- Top frame of a pump box: carries the display's face and the circuit board.
- Datum: table, under the box's middle; x along the box, z up.
- Tub: mouth 125 x 75, corners 19.5, wall 2.4, top at z = 44.5. Its pillars end at z = 36, at (-33, ±27) and (41.5, ±27), with holes for 2.9 x 9.5 screws, whose heads sit at z = 33.6.
- Face: a flat stack 3.4 thick, 121.4 x 71.4, laid in from above.
- Board: 1.6 thick, top side at z = 40, held at (-36, ±10) and (28, ±29) with 2.2 x 6.5 screws. It is cut away to 4 from the middles of the tub's pillars.
- Light: lamps on the board under a seven-bar digit, 33 x 56 between bar centres, middle at x = 1.3, and under one lamp at (47.5, 18.5). Bars mustn't light each other.
- Touch springs, 9 across, from board to face at x = -46, y = 0 and ±19.5.
- 20,000 a year.

Face, board and tub all have to line up with the lamps, so one ABS moulding locates all three.

The frame is 130 x 80 and overhangs the tub by 2.5, which hides the joint. A lip 1.2 thick and 2.5 deep centres it inside the tub's wall with 0.3 play. The deck lies at z = 46.3. With 3.4 of face on it the top comes to 49.7, just under the frame's edge at 50, so the face's edge can't be picked at.

Under the deck each bar has its own well, 4.6 wide, with 1.2 walls that come down to 0.3 over the board. That gap keeps them off the board and lets little light across. The springs pass through 10.2 holes.

Bosses reach down to the board and to the pillars. Their screw holes are blind, so nothing shows or presses under the face.

A solid edge, 4 wide and 5.5 high, would be over twice as thick as the 1.8 deck. It would cool last and sink where it shows. So a groove runs all round it from below, 1 wide, 1.7 in from the outer side and up to z = 48; that leaves walls of 1.7 and 1.3, and 2 above. The tub's wall covers only the inner 0.2 of the groove. The other 0.8 faces the table, where it doesn't show but can gather dust.

The part in CadQuery (millimetres):

```python
"""Rim. The grey frame with the deck under the face, and the wells that keep the lamps apart."""

import math
import cadquery as cq

DRAFT = 1
PLAY = 0.3  # between mouldings
BOX_L, BOX_W, BOX_H, BOX_R = 130, 80, 50, 22
RIM_W, RIM_Z, RIM_OVERHANG = 4, 44.5, 2.5
RIM_GROOVE = (1.7, 1, 48)  # distance from the outer side, width, and top; it keeps the edge from sinking
DECK_Z, LIP_T, LIP_H = 46.3, 1.2, 2.5
WALL = 2.4
RIB = 1.2
DIGIT_X = 1.3
DIGIT_W = 33
DIGIT_H = 56
KEY_X = -46
KEY_PITCH = 19.5
LAMP_AT = (47.5, 18.5)
WELL_W, KEY_WELL_D = 4.6, 10.2
BOARD_Z = 38.4
BOARD_T = 1.6
BOARD_SCREWS = [(-36, 10), (-36, -10), (28, 29), (28, -29)]
CASE_SCREWS = [(-33, 27), (-33, -27), (41.5, 27), (41.5, -27)]  # the rim goes on one way only
PILOT_D = 2.3
BOSS_D = 6
BOARD_PILOT_D = 1.75
BOARD_BOSS_D = 4.8
PILLAR_Z = 36
KEYS = [(KEY_X, KEY_PITCH * k) for k in (1, 0, -1)]  # mode, power, strength
BARS = [(DIGIT_X, DIGIT_H / 2 * k, 0) for k in (1, 0, -1)] + [(DIGIT_X + DIGIT_W / 2 * i, DIGIT_H / 4 * k, 90) for i in (-1, 1) for k in (1, -1)]


def box_outline(inset, z):
    sketch = cq.Sketch().rect(BOX_L - 2 * inset, BOX_W - 2 * inset).vertices().fillet(BOX_R - inset)
    return cq.Workplane("XY", origin=(0, 0, z)).placeSketch(sketch)


def drafted(d, z0, z1, draft=DRAFT):
    """A round that is d across at z1 and widens toward z0."""
    wide = d / 2 + abs(z1 - z0) * math.tan(math.radians(draft))
    return (
        cq.Workplane("XZ")
        .polyline([(0, z0), (wide, z0), (d / 2, z1), (0, z1)])
        .close()
        .revolve(360, (0, 0, 0), (0, 1, 0))
    )


def screw_pilots():
    """Blind holes in the rim's bosses."""
    return [
        drafted(d, z, DECK_Z - 0.9, DRAFT / 2).translate((x, y, 0))
        for screws, d, z in (
            (CASE_SCREWS, PILOT_D - 0.1, PILLAR_Z + 0.1),
            (BOARD_SCREWS, BOARD_PILOT_D - 0.05, BOARD_Z + BOARD_T),
        )
        for x, y in screws
    ]


well_z, lip = BOARD_Z + BOARD_T + 0.3, RIM_OVERHANG + WALL + PLAY
field_w = DIGIT_W - WELL_W - 2 * RIB

part = box_outline(0, RIM_Z).extrude(BOX_H - RIM_Z)
part = part.faces(">Z").edges().fillet(2.4)
part = part.faces("<Z").edges().fillet(1.6)
part = part.cut(box_outline(RIM_W - 0.1, BOX_H).extrude(DECK_Z - BOX_H, taper=1.5 * DRAFT))

groove_at, groove_w, groove_top = RIM_GROOVE  # from below, narrower toward its top
groove = box_outline(groove_at, RIM_Z).extrude(groove_top - RIM_Z, taper=DRAFT / 2)
core = box_outline(groove_at + groove_w, RIM_Z).extrude(groove_top - RIM_Z, taper=-DRAFT / 2)
part = part.cut(groove.cut(core))

# the lip that locates it in the tub
part = part.union(
    box_outline(lip, RIM_Z).extrude(-LIP_H).cut(box_outline(lip + LIP_T, RIM_Z).extrude(-LIP_H))
)

part = part.union(
    cq.Workplane("XY", origin=(0, 0, RIM_Z))
    .pushPoints([(DIGIT_X, 0)])
    .rect(DIGIT_W + WELL_W + 2 * RIB, DIGIT_H + WELL_W + 2 * RIB)
    .pushPoints([LAMP_AT])
    .circle(WELL_W / 2 + RIB)
    .extrude(well_z - RIM_Z, taper=DRAFT / 2)
)

level = [(x, y) for x, y, turn in BARS if not turn]
upright = [(x, y + math.copysign(WELL_W / 4 + RIB / 4, y)) for x, y, turn in BARS if turn]
part = part.cut(
    cq.Workplane("XY", origin=(0, 0, well_z))
    .pushPoints(level)
    .rect(field_w, WELL_W)
    .pushPoints(upright)
    .rect(WELL_W, (DIGIT_H + WELL_W - RIB) / 2)
    .pushPoints([LAMP_AT])
    .circle(WELL_W / 2)
    .extrude(DECK_Z - well_z, taper=DRAFT / 2)
)
part = part.cut(
    cq.Workplane("XY", origin=(0, 0, well_z))
    .pushPoints([(DIGIT_X, DIGIT_H / 4), (DIGIT_X, -DIGIT_H / 4)])
    .rect(field_w, DIGIT_H / 2 - WELL_W - 2 * RIB)
    .extrude(RIM_Z - well_z, taper=DRAFT / 2)
)
part = part.cut(
    cq.Workplane("XY", origin=(0, 0, RIM_Z))
    .pushPoints(KEYS)
    .circle(KEY_WELL_D / 2)
    .extrude(DECK_Z - RIM_Z)
)

for screws, d, z in ((CASE_SCREWS, BOSS_D, PILLAR_Z + 0.1), (BOARD_SCREWS, BOARD_BOSS_D, BOARD_Z + BOARD_T)):
    for x, y in screws:
        part = part.union(drafted(d, RIM_Z, z).translate((x, y, 0)))
for pilot in screw_pilots():
    part = part.cut(pilot)

result = part
```
